Every passive joint in a small robot's legs turns on a ground steel pin, 3.96 mm across and 3.7 mm long between its seat and a 9.2 mm head. The moving link is a 2.5 mm plate with a 6.0 mm hole, and its near face must run 0.9 mm clear of the seat. The seat can be as small as 6.4 mm across. The joint swings up to 66 degrees, back and forth all the time while the robot balances, under up to 50 N across the pin; sideways knocks at the wheel tilt it as well. Play must be small in every direction and must not vary with the plate's thickness. Indoor dust, grease at assembly only; 18,000 a year.

Small swings under light load, with grease only once, suit a plain bearing. A ball bearing would gain little at 66 degrees of swing and take more room. I turn the bush from phosphor bronze. The pressure is low: 50 N / (4 x 3.6 mm) = 3.5 MPa. In a knock its two end faces take the tilt, between the seat and the pin's head.

The bore is turned to 4.0 mm, 0.04 mm over the pin, and the outside is 6.03 mm for a press fit in the link. Pressing it in closes the bore by about 0.01 mm, which leaves about 0.03 mm on the pin. A 7 mm flange, 0.87 mm thick, runs on the seat and holds the plate 0.9 mm off it. The bush is 3.64 mm long, so it stands 0.27 mm out of the plate's far side. The pin's head therefore meets bronze and never the plate, and the end play is 3.70 - 3.64 = 0.06 mm whatever the sheet measures. Small chamfers lead it into the link and onto the pin.

The part in FreeCAD (millimetres):

```python
"""Link bush. The pin's seat is z = 0. Greased as it is fitted."""

import FreeCAD as App
import Part
from FreeCAD import Vector

PIVOT_RISE = 0.9
PIVOT_SEAT = 6.0
BUSH_BORE, BUSH_FLANGE, BUSH_TIGHT, BUSH_FLOAT = 4.0, 7.0, 0.03, 0.06  # the bush runs between the pin's head and its seat, so the plate's thickness sets no play
PIN_JOURNAL = 3.7


def section(corners):
    """A half section (radius, z) to revolve about Z."""
    points = [Vector(r, 0, z) for r, z in corners]
    return Part.Face(Part.makePolygon(points + points[:1]))


def bush_profile():
    """From the outer end down the outside to the flange's face."""
    r, low, top = (PIVOT_SEAT + BUSH_TIGHT) / 2, BUSH_FLOAT / 2, PIN_JOURNAL - BUSH_FLOAT / 2
    return [(r - 0.1, top), (r, top - 0.35), (r, PIVOT_RISE), (BUSH_FLANGE / 2, PIVOT_RISE), (BUSH_FLANGE / 2, low)]


profile, bore = bush_profile(), BUSH_BORE / 2
low, top = profile[-1][1], profile[0][1]
bush = section([*profile, (bore, low), (bore, top - 0.2), (bore + 0.2, top)]).revolve(Vector(0, 0, 0), Vector(0, 0, 1), 360)

result = bush
Part.show(result)
```
